- Props a robot's wheel-drive plate against the frame's spine, so that the overhung wheel cannot bend the plate.
- Spine's outer face: 88 mm from the centreline, top 62 mm above the floor. A 30 mm square tie rises from its top, its middle 30 mm behind the axle and its outer face flush with the spine's, and leans rearward at 54° to the floor. Plate's inner face: 308 mm from the centreline.
- Keep clear: a 30 mm round passage for a pin, centred 15 mm behind the axle and 37 mm up; a motor whose front is 63 mm behind the axle; a hole in the plate from 98 mm up.
- On the right side a gas bottle's padded heel pushes rearward on it, 180 mm from the centreline, with up to 1 kN. The pad's rear is 22 mm behind the axle.
- Wheel landing load: 4.4 kN along the stay.
- Quantity: two a year.

The stay has to fit between the pin's passage and the motor, and still offer the bottle a flat face. A 30 x 20 mm rectangular tube does this. Standing 30 mm high, it runs from 56 to 86 mm above the floor, 4 mm over the passage and below the plate's hole. Its 20 mm depth puts the front face 22 mm behind the axle, where the heel pad needs it.

With a 1.5 mm wall the section is 133 mm², so 4.4 kN gives 33 MPa. The bottle's 1 kN makes about 54 N m across the 220 mm span, roughly 65 MPa. S355 carries both with ease. Both ends are sawn square and welded, one to spine and tie, the other to the plate. The tie leans away from the stay's upper front corner, so about 25 mm of the 88 mm seam misses its flat side; the other 63 mm, 1.5 mm thick, takes 4.4 kN at about 47 MPa on average. Its centre lies some 4.5 mm off the stay's axis, which adds about 20 N m of bending and brings the seam's two ends to about 100 MPa, still well within S355.

CAD program (FreeCAD, mm):

```python
"""Lower stay. Together with an upper stay on the same side, it takes the overhung wheel's moment off the drive plate. The right lower one is also the bottle's heel stop.

Drawn along x, with its spine end at x = 0; on the robot its 30 mm side (y) stands upright and z points forward.
"""

import FreeCAD as App
import Part
from FreeCAD import Vector

TUBE, TUBE_R = 30, 4
LIGHT_WALL = 1.5
SPINE_Y = 73
SPINE_OUT = SPINE_Y + TUBE / 2
FLAT_TUBE_H = 20
PLATE_T, PLATE_Y = 5, 313
STAY_L = PLATE_Y - PLATE_T - SPINE_OUT


def rounded_bar(width, height, radius):
    bar = Part.makeBox(STAY_L, width, height, Vector(0, -width / 2, -height / 2))
    return bar.makeFillet(radius, [e for e in bar.Edges if e.BoundBox.XLength > STAY_L / 2])


outside = rounded_bar(TUBE, FLAT_TUBE_H, TUBE_R)
inside = rounded_bar(TUBE - 2 * LIGHT_WALL, FLAT_TUBE_H - 2 * LIGHT_WALL, TUBE_R - LIGHT_WALL)

result = outside.cut(inside)
Part.show(result)
```
